Design the body of a junction box that rides on a robot's moving arm. Inside, a plug and socket 40 x 12 x 28 mm parts the motor's lead from the supply.

It mounts on the upright rear face of an arm bracket, which has two M5 threads 102 mm apart on a level line. Two fittings for 18 mm conduit stand on top, 4 and 100 mm along from the first thread. They have M25 x 1.5 threads 8 mm long and a 39 mm body. Each end is closed by a cap made to suit; it reaches 10 mm inside and is held by one 2.9 mm screw from above. The arm pulls up to 16 m/s², and the conduits tug at their fittings on every move. Twelve a year, indoors.

Rectangular tube is already a box with two open ends, so I saw 146 mm of 76.2 x 50.8 mm tube in 6063. Bent sheet would need seams and a separate nut behind each fitting. Here the 4.76 mm wall takes about three turns of the M25 thread, enough for a plastic fitting and simpler to assemble. The 76.2 mm face gives the 39 mm fittings room, and the ports sit 26 and 122 mm along.

The mounting screws must be reached from behind, through the box. Each has a 10 mm hole in the rear wall for head and key, and a 5.5 mm hole in the front wall, on which the head seats. They lie at 22 and 124 mm. Near each end a 3.4 mm hole in the top, 5 mm in, takes the cap's screw. The inside is 66.7 x 41.3 mm, so plug and wires fit easily.

The model, in OpenSCAD:

```openscad
// Y box. z runs along the tube from its end, 22 mm before the bracket's first thread; y is up, and the front wall at -x lies on the bracket.

$fn = 96;
eps = 0.01;

CLEAR_3 = 3.4;  // ISO 273 medium
CLEAR_5 = 5.5;

BOX_W = 76.2;
BOX_H = 50.8;
BOX_WALL = 4.76;
BOX_LIP = 10;
BOX_R = 2;
Y_BOX_L = 146;
Y_BOX_PORTS = [26, 122];
Y_BOX_SCREWS = [22, 124];
BOX_SCREW_Y = -8;
BOX_CAP_SCREW = -26;
CONDUIT_THREAD = 25;
KEY_D = 10;

// A hole down through the top wall.
module top_hole(x, z, d) {
    translate([x, BOX_H / 2 + eps, z])
        rotate([90, 0, 0])
            cylinder(d = d, h = BOX_WALL + 2 * eps);
}

// Screw hole in the box's front wall, with a hole for the key in its back.
module through_box(z) {
    translate([BOX_W / 2 + eps, BOX_SCREW_Y, z])
        rotate([0, -90, 0]) {
            cylinder(d = CLEAR_5, h = BOX_W + 2 * eps);
            cylinder(d = KEY_D, h = BOX_W / 2);
        }
}

module tube(length) {
    linear_extrude(length)
        difference() {
            offset(r = BOX_R)
                square([BOX_W - 2 * BOX_R, BOX_H - 2 * BOX_R], center = true);
            square([BOX_W - 2 * BOX_WALL, BOX_H - 2 * BOX_WALL], center = true);
        }
}

difference() {
    tube(Y_BOX_L);

    // ports
    for (z = Y_BOX_PORTS)
        top_hole(0, z, CONDUIT_THREAD);

    // mount
    for (z = Y_BOX_SCREWS)
        through_box(z);

    // caps
    for (z = [BOX_LIP / 2, Y_BOX_L - BOX_LIP / 2])
        top_hole(BOX_CAP_SCREW, z, CLEAR_3);
}
```
